Design the sliding lock for a small hinged case.

It runs on a horizontal rail, 34 mm long, on the case's front. Datum: the line where the rail's two lips meet, y into the case, z up.
- Lower lip, on the base: y = -0.5 to 2, down to z = -4.5. The channel behind it is 31.6 mm long between end webs, 5.5 mm deep, with its ceiling at z = -2.
- Upper lip: y = 0.5 to 2. The right 19.5 mm belongs to the base and reaches z = 4.25. The left 14 mm belongs to the lid and spans z = 0.4 to 4.5, with a ramped notch down to 4.25, 9 mm from the rail's left end. Free depth behind the upper lip: 2 mm.

Pushed left, it must tie both lips together; pushed right, free the lid. It must click when locked, need under 12 N from a gloved thumb, snap on without tools, and stay on in any position with the lid open. 1,000 a year.

Snapping on and clicking both call for a part that flexes often, so it is moulded in polypropylene: a C-shaped channel 18 mm long. Locked, it covers the lid's whole lip and 3.5 mm of the base's.

The upper jaw ends in a hook with a ramp, which springs over the upper lip. The lower jaw carries a tooth 15.6 mm long. It runs in the 31.6 mm channel, so the webs stop it after 16 mm. Its sloped tip lets the slider be hooked underneath and swung up.

With the lid open, the left part of the rail has no upper lip to hook. There a tongue inside the channel reaches 0.85 mm over the lower lip's top and holds the slider on.

A pip on the upper jaw presses 0.1 mm on the base's lip and drops into the notch when locked. The channel widens from its middle to both ends, so two cores can draw out. A 2.9 mm rib takes the thumb.

The part in CadQuery (millimetres):

```python
"""Slider. A springy channel with a thumb rib; its origin is the middle of the rail's face."""

from math import radians, tan
import cadquery as cq

DRAFT = 1
LIP_T = 2
LIP_H = 4.5
WEB_T = 1.2
LUG_PLAY, LATCH_PLAY = 0.4, 0.3
SLIDER_L, SLIDER_T, SLIDER_R = 18, 1.5, 0.7
GRIP_H, GRIP_T, GRIP_R, GRIP_TIP_R = 3.2, 2, 1.7, 1
HOOK_T, HOOK_H, HOOK_LAND, SHOE_W = 1.3, 0.9, 0.4, 0.9  # the jaws hook over the lips and run on them
PIP_H = 0.35
PIP_L = 2
PIP_RAMP = 15
TOOTH_H, TOOTH_T, TOOTH_BACK, SWING = 2.1, 2, 0.9, 22  # the slider's stop, sloped so that it swings in
SILL, TONGUE_H = 1, 1  # the slider's tongue runs over a sill of the rail's lower half, which keeps it on while the lid is open
JAW_L = LIP_T + LATCH_PLAY / 2 + HOOK_T
LEAN = tan(radians(DRAFT))


def pip(width):
    """The latch's detent: a flat between two ramps that rise from it, reaching forward from the hook's land."""
    foot = PIP_L / 2 + 2 * PIP_H / tan(radians(PIP_RAMP))
    return (
        cq.Workplane("XZ", origin=(0, JAW_L - HOOK_T + HOOK_LAND, LIP_H - PIP_H))
        .polyline([(-PIP_L / 2, 0), (PIP_L / 2, 0), (foot, 2 * PIP_H), (-foot, 2 * PIP_H)])
        .close()
        .extrude(width)
    )


def slider_room():
    """The slider's channel, which widens from the middle to the ends."""
    play = LATCH_PLAY / 2 + SLIDER_L / 2 * LEAN
    y0, y1 = -SILL / 2 - play, 2 * JAW_L
    return (
        cq.Workplane("YZ", origin=(-SLIDER_L / 2, (y0 + y1) / 2, 0))
        .rect(y1 - y0, 2 * (LIP_H + play))
        .extrude(SLIDER_L / 2, taper=DRAFT)
        .mirror("YZ", union=True)
    )


def tongue():
    """The rib inside the slider, which tapers from the middle to the ends."""
    y0, y1 = -SILL, (SILL - LATCH_PLAY) / 2
    return (
        cq.Workplane("YZ", origin=(0, (y0 + y1) / 2, LUG_PLAY + TONGUE_H / 2))
        .rect(y1 - y0, TONGUE_H)
        .extrude(SLIDER_L / 2 - WEB_T, taper=DRAFT)
        .mirror("YZ", union=True)
    )


def hook(way):
    """The hook behind the rail's lip, with a shoe that runs on the lip.
    The upper one (1) has a ramp to snap it on; the lower one (-1) is a tooth that runs between the rail's end webs."""
    y, tip, root, crest = JAW_L - HOOK_T, LIP_H - HOOK_H, LIP_H + HOOK_H, LIP_H - TOOTH_H
    back = y + TOOTH_BACK + TOOTH_T
    if way > 0:
        point = [(y + HOOK_LAND, tip)]
    else:
        point = [(back, tip), (back, crest + TOOTH_T * tan(radians(SWING))), (y + TOOTH_BACK, crest)]
    outline = [(y, tip), (y, LIP_H), (y - SHOE_W, LIP_H), (y - 2 * SHOE_W, root), (JAW_L, root), (JAW_L, LIP_H), *point]
    return (
        cq.Workplane("YZ")
        .polyline([(u, way * v) for u, v in outline])
        .close()
        .extrude(SLIDER_L / 2 - WEB_T, taper=DRAFT)
        .mirror("YZ", union=True)
    )


end, face, flare = SLIDER_L / 2, -LATCH_PLAY - SLIDER_T, SLIDER_L * LEAN

# the outline from above, with the thumb rib
body = (
    cq.Workplane("XY")
    .workplane(offset=-SLIDER_L)
    .polyline([
        (-end, JAW_L), (-end, face), (end - GRIP_T, face - flare), (end - GRIP_T, face - GRIP_H),
        (end, face - GRIP_H), (end, JAW_L + flare),
    ])
    .close()
    .extrude(2 * SLIDER_L)
    .edges(cq.selectors.NearestToPointSelector((end - GRIP_T, face - flare, 0)))
    .fillet(GRIP_R)
    .edges(cq.selectors.NearestToPointSelector((end - GRIP_T, face - GRIP_H, 0)))
    .fillet(GRIP_TIP_R)
)

# the front outline, which widens towards the rib
half = LIP_H + SLIDER_T
outline = (
    cq.Workplane("XZ")
    .workplane(offset=-SLIDER_L)
    .polyline([
        (-end, -half + end * LEAN), (end, -half - end * LEAN),
        (end, half + end * LEAN), (-end, half - end * LEAN),
    ])
    .close()
    .extrude(2 * SLIDER_L)
)

# the lengthwise edges of the front are rounded
body = (
    body.intersect(outline)
    .edges("not #X")
    .filter(lambda e: e.Center().y < 0)
    .fillet(SLIDER_R)
)

result = (
    body.cut(slider_room())
    .union(hook(1))
    .union(hook(-1))
    .union(tongue())
    .union(pip(HOOK_LAND + SHOE_W))
)
```
